- Cools a chip on a server card: 8 W, die limit 110 °C, air 55 °C at 1 m/s. The air mostly runs along the card but can slant across it.
- Datum: die centre and the board's front face. The die is 11 square; with its thermal film, the sink's underside sits at 2.5.
- Nothing may stand above 14.47.
- Room from the centre: 28 toward the card's bracket, 46 the other way, 24 toward the slot, 31 toward the top edge.
- Two push pins, shank 2.85, at (−16.5, +16.5) and (+16.5, −16.5). Each carries a spring 4.6 across, 12.8 free, 2.5 N/mm, under a head whose underside is at 13.03.
- The springs together should press with 10 to 25 N.
- Mass 50 g at most.
- 100,000 a year. The mill carries one cutter at a time.

Air from two directions rules out plain fins, so this is a grid of pins. A 6063-T6 extrusion gives 15 fins at 3.0 pitch, tapering from 1.3 to 0.7. Fourteen saw cuts of 1.6 across them make the pins. The cuts are made one at a time, which is the price of the open grid. The vice holds the base's edges, never the pins.

At 11.5 high the top is at 14.0. The 2 mm base squeezes each spring to 8.53, for 10.7 N each and 21.4 N in all.

Each push pin passes a 3.0 hole midway between four pins. A 7 mm clearing removes just those four and gives the spring a flat seat. The 217 pins left have 9,900 mm² of side, so 8 W at a 45 K rise needs 18 W/m²K, to be tested at 1 m/s.

The sink weighs 18 g; copper would weigh 59. It is anodised black.

The model, in CadQuery:

```python
"""Heat sink. The origin is the middle of its underside: over the die's centre, 2.5 above the board's front face."""

import cadquery as cq

SINK_H, BASE_T = 11.5, 2  # 14.0 over the board, of the 14.47 that PCIe CEM allows
FINS, FIN_PITCH, FIN_ROOT, FIN_TIP, CROSS_CUT = 15, 3, 1.3, 0.7, 1.6
SINK_W = (FINS - 1) * FIN_PITCH + FIN_ROOT
SINK_L = FINS * FIN_PITCH - CROSS_CUT
PIN_OFFSET, CLEARING = 5.5 * FIN_PITCH, 7
PIN_HOLES = [(-PIN_OFFSET, PIN_OFFSET), (PIN_OFFSET, -PIN_OFFSET)]
PIN_HOLE = 3


def sink_section():
    """Corners (x, z) of the extruded profile."""
    fin = [(FIN_ROOT / 2, BASE_T), (FIN_TIP / 2, SINK_H), (-FIN_TIP / 2, SINK_H), (-FIN_ROOT / 2, BASE_T)]
    return [(-SINK_W / 2, 0), (SINK_W / 2, 0)] + [(((FINS - 1) / 2 - k) * FIN_PITCH + x, z) for k in range(FINS) for x, z in fin]


sink = (
    cq.Workplane("XZ")
    .polyline(sink_section())
    .close()
    .extrude(SINK_L / 2, both=True)
    .copyWorkplane(cq.Workplane("XY", origin=(0, 0, BASE_T)))
    .rarray(FIN_PITCH, FIN_PITCH, 1, FINS - 1)
    .rect(SINK_W, CROSS_CUT)
    .cutBlind(SINK_H)
    .pushPoints(PIN_HOLES)
    .circle(CLEARING / 2)
    .cutBlind(SINK_H)
    .pushPoints(PIN_HOLES)
    .hole(PIN_HOLE)
)

result = sink
```
